- Insulates the floor of a lander's round pressure hull. Below it is 460 °C; above it about 30 °C. The hull is filled with xenon.
- Datum: top of the metal tray on which it lies, z = 0, on the hull's axis. The tray's radius is 265 mm.
- The hull's wall curves inward here: its inner radius is 277.4 mm at z = 0 and 280 mm at z = 25.
- Six upright struts, 16 mm thick, pass through at radius 179.6 mm, at 0, 60 ... 300 degrees.
- Six M4 cap screws, heads 7 mm across and 4 mm high, stand on the tray at radius 179.7 mm, at 30, 90 ... 330 degrees.
- Heat stores hang down to z = 30. The wall's insulation stands on the disc's rim.
- Leak through the floor: at most 80 W.
- Entry at 60 g presses it on the tray.
- One a year.

Thickness decides the heat leak. Foam insulating board passes about 0.015 W/mK in xenon, so 25 mm over 0.242 m² lets through 0.242 × 0.015 × 430 / 0.025 = 62 W. Half the thickness would pass twice that. The 25 mm also leaves 5 mm under the heat stores.

The disc is cut flat from board with a plain upright edge. Its radius of 277.4 mm meets the curved wall at the lower rim, and 2.6 mm stays open at the top.

The strut holes are 25 mm, 4.5 mm clear all round, so the struts do not rub the soft board. The screw holes are 18 mm, so the disc lies flat on the tray round the heads. The tray supports nearly the whole underside, which suits a weak material at 60 g.

CAD program (FreeCAD, mm):

```python
"""Main liner disc."""

from math import asin, cos, degrees, radians, sin, sqrt

import FreeCAD as App
import Part
from FreeCAD import Vector

HULL_R = 292
HULL_T = 12
LOWER_HEAD = (HULL_R, 180, 40, 135)
WAY_D = 25
LUG_D = 18
LUG_SLOPE = 28
MAIN_STRUTS = range(0, 360, 60)
MAIN_LINER_T = 25
SCREW_WAY_D = 18
FLOOR_POSTS = range(30, 360, 60)
FLOOR_POST_D = 10


def polar(r, angle):
    return r * cos(radians(angle)), r * sin(radians(angle))


def crown(head):
    """Radius of the arc between a head's flat pole and its knuckle."""
    r, depth, flat, knuckle = head
    return ((r - knuckle - flat) ** 2 + depth**2 - knuckle**2) / (2 * (depth - knuckle))


def head_point(head, inset, slope):
    """(r, z) where a head's face, inset from the outside, has that slope; z rises from the pole."""
    r, depth, flat, knuckle = head
    centre, radius = ((flat, crown(head)), crown(head)) if slope <= head_blend(head) else ((r - knuckle, depth), knuckle)
    return centre[0] + (radius - inset) * sin(radians(slope)), centre[1] - (radius - inset) * cos(radians(slope))


def head_blend(head):
    r, _, flat, knuckle = head
    return degrees(asin((r - knuckle - flat) / (crown(head) - knuckle)))


def inner_lug(head, wall, d=LUG_D):
    """(r, z) of a lug inside a head: its flat foot bridges the hollow."""
    return head_point(head, wall + (d / 2 / cos(radians(LUG_SLOPE))) ** 2 / (2 * (crown(head) - wall)), LUG_SLOPE)


def liner_r(head, wall, thickness):
    """Radius of an insulating disc that lies in a head's knuckle with its top at the seam."""
    return head[0] - head[3] + sqrt((head[3] - wall) ** 2 - thickness**2)


MAIN_STRUT_R = inner_lug(LOWER_HEAD, HULL_T)[0]
FLOOR_POST_R = inner_lug(LOWER_HEAD, HULL_T, FLOOR_POST_D)[0]
MAIN_STRUT_SPOTS = [polar(MAIN_STRUT_R, a) for a in MAIN_STRUTS]
FLOOR_POST_SPOTS = [polar(FLOOR_POST_R, a) for a in FLOOR_POSTS]


def disc(r, t, *holes):
    """holes: (places, diameter)"""
    plate = Part.makeCylinder(r, t)
    ways = [Part.makeCylinder(d / 2, t, Vector(x, y, 0)) for spots, d in holes for x, y in spots]
    return plate.cut(ways)


result = disc(liner_r(LOWER_HEAD, HULL_T, MAIN_LINER_T), MAIN_LINER_T, (MAIN_STRUT_SPOTS, WAY_D), (FLOOR_POST_SPOTS, SCREW_WAY_D))
Part.show(result)
```
